Two equal halves form a removable ring that hangs a handwheel under the ram of a press and lets it turn; 400 halves are needed a year. From the ram's lower face, the ram has a groove 70 mm in diameter from 10 to 20.2 mm up with a 79.9 mm collar below it, and the wheel's hub has an 86 mm collar from 0.5 to 17 mm down, then a 76 mm neck to 28 mm down. The ring's top, 20 mm up, also pushes against a 142 mm rubber bumper with 1.2 kN from the return spring.

The load is light. A 10 mm lip in the ram's groove bears on about 1,170 mm² round the ring, so 1.2 kN makes 1 MPa, and cast iron is ample. Sand casting gives ring and lugs in one piece from one pattern for both halves.

Below the lip, an 86.5 mm chamber holds both collars with about 0.5 mm of end play, so the wheel turns freely. A 6 mm ledge, bored 77 mm round the 76 mm neck, carries it. The ring is 131 mm in diameter and 43 mm high, ending 5 mm above the hub's lower shoulder.

Each half has two lugs with 9 mm holes for M8 bolts, 146 mm apart. The joint faces stop 1 mm short of the centre, and that 2 mm gap lets the bolts close the lip on the groove. The halves are bolted together over 2 mm shims and turned as one ring, so that their bores match.

The model, in OpenSCAD:

```openscad
// Clamp half. Z = 0 is the ring's top, 20 mm above the ram's lower face.

$fn = 192;

DRAFT = 2;
RAM_GROOVE_D = 70;
CLAMP_D = 131;
CLAMP_H = 43;
CLAMP_GAP = 1;
CLAMP_LIP = 10;
CLAMP_LEDGE = 6;
LUG_D = 22;
LUG_L = 18;
LUG_Y = 73;
LUG_Z = -20;
LUG_HOLE_D = 9;
HUB_D = 86;
HUB_NECK_D = 76;
SIDES = [-1, 1];
eps = 0.01;

module clamp_casting() {
    lug_h = LUG_L + CLAMP_GAP;
    lug_r = (LUG_D + 1) / 2;

    translate([0, 0, -CLAMP_H])
        cylinder(d = CLAMP_D, h = CLAMP_H);
    hull()
        for (s = SIDES)
            translate([-CLAMP_GAP, s * LUG_Y, LUG_Z])
                rotate([0, 90, 0])
                    cylinder(r1 = lug_r, r2 = lug_r - lug_h * tan(DRAFT), h = lug_h);
}

// the ledge carries the wheel loosely; the lip grips the ram's groove
module bore() {
    neck_r = (HUB_NECK_D + 1) / 2;
    hub_r = (HUB_D + 0.5) / 2;
    groove_r = RAM_GROOVE_D / 2;

    rotate_extrude()
        polygon([
            [0, -CLAMP_H - eps],
            [neck_r, -CLAMP_H - eps],
            [neck_r, -CLAMP_H + CLAMP_LEDGE],
            [hub_r, -CLAMP_H + CLAMP_LEDGE],
            [hub_r, -CLAMP_LIP],
            [groove_r, -CLAMP_LIP],
            [groove_r, eps],
            [0, eps]
        ]);
}

module clamp_holes() {
    for (s = SIDES)
        translate([CLAMP_GAP - eps, s * LUG_Y, LUG_Z])
            rotate([0, 90, 0])
                cylinder(d = LUG_HOLE_D, h = LUG_L + eps);
}

difference() {
    clamp_casting();
    translate([CLAMP_GAP - CLAMP_D, -CLAMP_D, -CLAMP_H - 1])
        cube([CLAMP_D, 2 * CLAMP_D, CLAMP_H + 2]);
    bore();
    clamp_holes();
}
```
